I need the stiff part of an ankle cuff for a research leg frame, for girths of 250 to 300 mm with a 6 mm pad inside. Datum is the leg's axis. The bracket bolts on from behind, on a plane 55 to 60 mm from the axis, in one of two versions. One is a flange with three M4 threads, 5 mm deep, on a 24 mm circle, for M4 × 10 screws. The other is a force sensor, 45 mm across, with six M3 threads 5 mm deep and two 3 mm dowels on a 38 mm circle, for M3 × 8 screws. Screws go in from the leg's side and must not touch the pad.

A 50 mm strap is riveted on at the wearer's inner side with three 4 mm rivets, passes the front and closes on the outer side. Side load is up to 165 N. Four a year.

Four shells a year with bosses, ribs and recesses don't justify a mould, so I print them in PA12, which is tough and stands sweat.

An inside radius of 50 mm less the pad gives a girth of 276 mm, the middle of the range. The shell wraps about 226°, so it can be put on from behind, and is 68 mm high. The wall is 2.2 mm, which alone would fold open under side load. A rib 6 mm wide runs along each rim, 12 mm deep at the back, and takes the load round to the boss. The ribs leave 56 mm between them for the strap. I estimate 23 MPa if one arm takes everything; to be tested.

A 49 mm boss, 57.5 mm behind the axis, has both hole patterns. Under the M4 heads 5 mm of plastic remains, and under the M3 heads 4, so neither screw goes deeper than its thread. All screw heads are sunk below the pad. The rivets' inner heads, 2.4 mm high in recesses 1.7 mm deep, press 0.7 mm into its foam. A thicker land backs the rivets.

The model, in build123d:

```python
"""Ankle shell. The leg's axis is x, with the origin at half the shell's height; y points forward and z to the wearer's outer side."""

import math
from build123d import *

CLEAR = {3: 3.4, 4: 4.5, 5: 5.5, 6: 6.6}
DRILL_POINT = 140
LUG_CIRCLE = 24
SENSOR_CIRCLE = 38
SENSOR_FLANGE_T = 4
SENSOR_BOSS_D = 49
SENSOR_SEAT_D = 7.5
SENSOR_PILOT, SENSOR_PILOT_DEPTH = 3.1, 4.5  # for the dowels, which are bonded into the sensor and clock it within 0.2 degrees
SHELL_T, SHELL_H, SHELL_ANGLE, SHELL_R = 2.2, 68, 230, 10
SHELL_BOSS_D, SHELL_SEAT, SHELL_SEAT_T, SHELL_SEAT_D = 40, 2.5, 5, 10
SPINE_T, SPINE_ANGLE = 4.5, 40  # the back is thicker round the boss, and fades out to each side
RIB_W, RIB_ANGLE, THIGH_RIB_T, SHANK_RIB_T = 6, 110, 15, 12  # a rib along each rim, deepest at the back
WAIST_H, WAIST_ANGLE, WAIST_END = 48, 18, 48  # for the thigh cuff only, which is trimmed at the back; the ankle shell has no waist
STRAP_W = 50
STRAP_T = 1.5
STRAP_START = -115
HOOK_T = 1.5
RIVET_D, RIVET_HOLE, RIVET_GRIP, RIVET_SPACING, RIVET_BEHIND = 4, 4.2, 3.5, 26, 15
CUFFS = {"Thigh": (90, 68, 208, 115), "Calf": (60, 58, 138, 98), "Ankle": (50, 52, 284, 92)}
STRAP_RIVETS = [(-RIVET_SPACING / 2, 0), (RIVET_SPACING / 2, 0), (0, RIVET_BEHIND)]  # along the leg, and degrees behind the cuff's inner side


def polar(radius, angle):
    """A point so many degrees from +y toward +x."""
    return radius * math.sin(math.radians(angle)), radius * math.cos(math.radians(angle))


def face_at(origin, outward, x=(1, 0, 0)):
    return Plane(origin, x_dir=x, z_dir=outward)


def top(z):
    return Plane.XY.offset(z)


def hole(face, spots, d, depth, lead_in=0, point=False):
    """Holes into a face, with a chamfered mouth or a drill's point."""
    down = (Align.CENTER, Align.CENTER, Align.MAX)
    with Locations(*[face.location * Pos(*spot) for spot in spots]):
        Cylinder(d / 2, depth, align=down, mode=Mode.SUBTRACT)
        if lead_in:
            Cone(d / 2, d / 2 + lead_in, lead_in, align=down, mode=Mode.SUBTRACT)
        if point:
            with Locations((0, 0, -depth)):
                Cone(0, d / 2, d / 2 / math.tan(math.radians(DRILL_POINT / 2)), align=down, mode=Mode.SUBTRACT)


def both_sides(edge):
    return [*edge, *[(-x, y) for x, y in reversed(edge)]]


def layer(sketch, z0, z1, mode=Mode.ADD):
    extrude(top(z0) * sketch, z1 - z0, dir=(0, 0, 1), mode=mode)


def rounded(width, height, radius):
    with BuildSketch() as outline:
        RectangleRounded(width, height, radius)
    return outline.sketch


def arc_band(inner, outer, start, sweep):
    """Part of a ring, counter-clockwise from start."""
    with BuildSketch() as band:
        with BuildLine():
            a, b = CenterArc((0, 0), inner, start, sweep), CenterArc((0, 0), outer, start, sweep)
            Line(a @ 0, b @ 0)
            Line(a @ 1, b @ 1)
        make_face()
    return band.sketch


LUG_SCREWS = [polar(LUG_CIRCLE / 2, a) for a in (0, 120, 240)]
SENSOR_SCREWS = [polar(SENSOR_CIRCLE / 2, a) for a in range(30, 360, 60)]
SENSOR_DOWELS = [polar(SENSOR_CIRCLE / 2, a) for a in (0, 180)]


def rivet_faces(radius):
    """Where each rivet of a strap passes a radius; z points away from the leg."""
    return [Rot(180 - angle, 0, 0) * Pos(x, 0, radius) for x, angle in STRAP_RIVETS]


def crescent(radius, thick, angle):
    """A bulge behind a radius, which runs out at an angle to each side."""
    with BuildSketch() as bulge:
        with BuildLine():
            side, back = polar(radius, angle)
            rim = ThreePointArc((-back, side), (-radius - thick, 0), (-back, -side))
            Line(rim @ 1, rim @ 0)
        make_face()
    return Plane.YZ * bulge.sketch


def shell_from_behind(radius, shank, inset=0):
    """What lies so far within the shell's rims."""
    full, waist = SHELL_H / 2 - inset, WAIST_H / 2 - inset
    edge = [] if shank else [(waist, polar(radius, WAIST_ANGLE)[0]), (full, polar(radius, WAIST_END)[0])]
    edge += [(full, 2 * radius)]
    with BuildSketch() as outline:
        Polygon(*both_sides([*[(x, -z) for x, z in reversed(edge)], *edge]), align=None)
        fillet(outline.vertices(), 2 * SHELL_R)
    return Plane.XZ * outline.sketch


FLIP = Rot(0, 180, 0)
radius = CUFFS["Ankle"][0]
shank = True

outer, boss, rib = radius + SHELL_T, radius + SHELL_SEAT + SHELL_SEAT_T, SHANK_RIB_T if shank else THIGH_RIB_T
front, middle = outer * math.cos(math.radians(180 - SHELL_ANGLE / 2)) - SHELL_T, face_at((0, 0, 0), (0, 1, 0))
with BuildPart() as part:
    extrude(crescent(outer, rib, RIB_ANGLE), SHELL_H / 2, both=True)
    extrude(shell_from_behind(radius, shank, RIB_W), 2 * outer, both=True, mode=Mode.SUBTRACT)
    extrude(Plane.YZ * arc_band(radius, outer, 180 - SHELL_ANGLE / 2, SHELL_ANGLE), SHELL_H / 2, both=True)
    extrude(crescent(outer, SPINE_T, SPINE_ANGLE), SHELL_H / 2, both=True)
    extrude(shell_from_behind(radius, shank), 2 * outer, both=True, mode=Mode.INTERSECT)
    layer(Pos(0, front - outer) * rounded(SHELL_H, 2 * outer, SHELL_R), -2 * outer, 2 * outer, Mode.INTERSECT)
    with BuildSketch(face_at((0, -boss, 0), (0, 1, 0))):
        Circle((SENSOR_BOSS_D if shank else SHELL_BOSS_D) / 2)
    extrude(amount=boss / 2)
    extrude(Plane.YZ * arc_band(radius + 1, outer + HOOK_T, STRAP_START, -80 - STRAP_START), STRAP_W / 2 - 3, both=True)  # a land under the rivets
    hole(Plane.YZ.offset(SHELL_H), [(0, 0)], 2 * radius, 2 * SHELL_H)
    hole(middle, LUG_SCREWS, SHELL_SEAT_D, radius + SHELL_SEAT)
    hole(middle, LUG_SCREWS, CLEAR[4], boss)
    if shank:
        hole(middle, SENSOR_SCREWS, SENSOR_SEAT_D, boss - SENSOR_FLANGE_T)
        hole(middle, SENSOR_SCREWS, CLEAR[3], boss)
        hole(face_at((0, -boss, 0), (0, -1, 0)), SENSOR_DOWELS, SENSOR_PILOT, SENSOR_PILOT_DEPTH, point=True)
    for seat in rivet_faces(outer + HOOK_T + STRAP_T - RIVET_GRIP):
        hole(Plane(seat), [(0, 0)], 2 * RIVET_D, RIVET_GRIP)
        hole(Plane(seat * FLIP), [(0, 0)], RIVET_HOLE, RIVET_GRIP)

result = part.part
```
